A thumb presses this post 10 mm down to throw a toy boxer's punch, and a crank underneath takes the force and later lifts the post again. Heights are above the table, distances from the post's axis.
- Upper guide: 11.5 mm bore, from 14 to 17 mm high. The deck's underside, at 14 mm, must stop the post from coming out.
- Lower guide: 13.2 mm bore, from the floor at 1.5 mm up to 13.7 mm, open on the crank's side. The floor ends the stroke.
- Crank: pivot 9.4 mm to one side, 11.4 mm high. Its cross pin is 2.2 mm thick and 6.4 mm long, on a 3.2 mm thick arm of 10 mm radius that comes from below. At rest the pin is 15.5 mm high.
- Thumb load: 30 N.
- The toy's arms pass overhead. Each fighter can be set up to 30° round on its base, either way, and the lower of the two then swings an arm across the post at only 31 mm.
- 400,000 a year.

If the crank pushed on the post's edge, the post would tilt and drag in its short guide. So I make the post hollow and let the crank reach up inside. Over the stroke its pin then stays between 0.6 mm on one side of the axis and 1.3 mm on the other.

Two cheeks in the 8.2 mm bore bear on the pin, one each side of a 3.7 mm slit for the arm. The pin lies in a cross groove 2.35 mm high, so it can lift the post as well as take its push. The groove is open on the crank's side for hooking in, and one slide in the mould forms it.

The post is 11.2 mm across with 1.5 mm walls, 1 mm behind the flutes, in moulded ABS. A 13 mm foot stops it under the deck and runs in the lower guide. The top is at 30 mm, and is fluted and slightly dished. The lower fighter's arm, at 31 mm, passes 1 mm above it when the fighter is set fully round; it would strike a post of 37 mm with 6 mm of overlap. Pressed home, the post still stands 3 mm above the upper guide. The flutes are only 6 mm long: from 24 mm up, they stay 7 mm clear of the crank's slit; at 13 mm long they would end 0.15 mm above it, with a mere skin between.

The part in FreeCAD (millimetres):

```python
"""Button."""

import math

import FreeCAD as App
import Part
from FreeCAD import Vector

WALL = 1.5
FIT = 0.2
SEATED = 0.05
DRAFT = 1
FINE_DRAFT = 0.6
RELIEF = 0.5  # twice the depth of the dished top
PLATE_T = 1.5
DECK_Z = 15.5
CEILING_Z = DECK_Z - WALL
BUTTON_D = 11.2
BUTTON_TOP_Z = 30  # 1 mm below the lowest passing arm
STROKE = 10
BUTTON_Z = PLATE_T + STROKE
FOOT_D = 13
BUTTON_BORE_D = 8.2
CHEEK_U = 0.35
CHEEK_T = 3.1
PIVOT_U = 9.4
CRANK_T = 3.2
CRANK_IN = 10
CRANK_PIN_Z = 15.5
CRANK_PIN_D = 2.2
CRANK_PIN_L = 6.4
GROOVE_TOP_Z = CRANK_PIN_Z + CRANK_PIN_D / 2 + SEATED
Z_AXIS = Vector(0, 0, 1)


def drafted(length, angle):
    """How far a face with this draft moves sideways over the length."""
    return length * math.tan(math.radians(angle))


def drafted_cone(radius, z, height, angle):
    """A round boss or hole that narrows upwards from z."""
    return Part.makeCone(radius, radius - drafted(height, angle), height, Vector(0, 0, z))


def prism(points, direction):
    return Part.Face(Part.makePolygon(points + points[:1])).extrude(direction)


def crank_way():
    """The groove across the button's cheeks, in which the crank's pin runs."""
    x = PIVOT_U - CRANK_IN - CRANK_PIN_D / 2 - 0.4
    y = (CRANK_PIN_L + 0.3) / 2
    bottom = GROOVE_TOP_Z - (CRANK_PIN_D + FIT - SEATED)
    ends = []
    for length in (0, FOOT_D):
        d = drafted(length, FINE_DRAFT)
        points = [
            Vector(x + length, -y - d, bottom - d),
            Vector(x + length, y + d, bottom - d),
            Vector(x + length, y + d, GROOVE_TOP_Z + d),
            Vector(x + length, -y - d, GROOVE_TOP_Z + d),
        ]
        ends.append(Part.makePolygon(points + points[:1]))
    return Part.makeLoft(ends, True, True)


def bore_cheek(y, height):
    """The cheek on the +y side, which thickens upwards around its upright corners."""
    d = drafted(height, FINE_DRAFT)
    x1 = CHEEK_U - CHEEK_T / 2
    x2 = CHEEK_U + CHEEK_T / 2
    top = BUTTON_Z + height
    body = prism(
        [Vector(x1, y, BUTTON_Z), Vector(x2, y, BUTTON_Z), Vector(x2 + d, y, top), Vector(x1 - d, y, top)],
        Vector(0, BUTTON_BORE_D, 0),
    )
    front = prism(
        [Vector(x1, y, BUTTON_Z), Vector(x1, y, top), Vector(x1, y - d, top)],
        Vector(CHEEK_T, 0, 0),
    )
    corners = []
    for x, turn in ((x1, 180), (x2, 270)):
        corner = Vector(x, y, BUTTON_Z)
        corners.append(Part.makeCone(0, d, height, corner, Z_AXIS, 90).rotated(corner, Z_AXIS, turn))
    return body.fuse([front] + corners).removeSplitter()


slit = CRANK_T + 0.5
button = drafted_cone(BUTTON_D / 2, CEILING_Z, BUTTON_TOP_Z - CEILING_Z, DRAFT)
top_edge = [e for e in button.Edges if e.CenterOfMass.z > BUTTON_TOP_Z - 0.01]
button = button.makeFillet(0.9, top_edge)
foot = drafted_cone(FOOT_D / 2, BUTTON_Z, CEILING_Z - BUTTON_Z, FINE_DRAFT)
button = button.fuse(foot).removeSplitter()

# Bore, with the two cheeks that bear on the crank's pin, and the slit for the crank's arm
bore_h = BUTTON_TOP_Z - WALL - BUTTON_Z
cheek = bore_cheek(slit / 2, bore_h)
bore = drafted_cone(BUTTON_BORE_D / 2, BUTTON_Z, bore_h, FINE_DRAFT)
bore = bore.cut([cheek, cheek.mirror(Vector(0, 0, 0), Vector(0, 1, 0))])
button = button.cut(bore)

slit_x = BUTTON_BORE_D / 2 - 1
slit_top = GROOVE_TOP_Z + FIT
slit_y = slit / 2 - drafted(slit_top - BUTTON_Z, FINE_DRAFT)
arm_slit = prism(
    [
        Vector(slit_x, -slit / 2, BUTTON_Z),
        Vector(slit_x, slit / 2, BUTTON_Z),
        Vector(slit_x, slit_y, slit_top),
        Vector(slit_x, -slit_y, slit_top),
    ],
    Vector(FOOT_D, 0, 0),
)
button = button.cut(arm_slit)
button = button.cut(crank_way())

# Flutes and dished top
flutes = []
for i in range(8):
    angle = math.radians(22.5 + i * 45)
    r = BUTTON_D / 2 + 0.4
    base = Vector(r * math.cos(angle), r * math.sin(angle), BUTTON_TOP_Z - 6)  # well above the crank's slit
    flutes.append(Part.makeCone(0.95, 0.95 + drafted(7, DRAFT), 7, base))
button = button.cut(flutes)

dish_r = BUTTON_D / 2 - 1.7
dish = Part.makeCone(
    dish_r - drafted(RELIEF / 2, 60), dish_r, RELIEF / 2, Vector(0, 0, BUTTON_TOP_Z - RELIEF / 2)
)
button = button.cut(dish).removeSplitter()

result = button
Part.show(result)
```
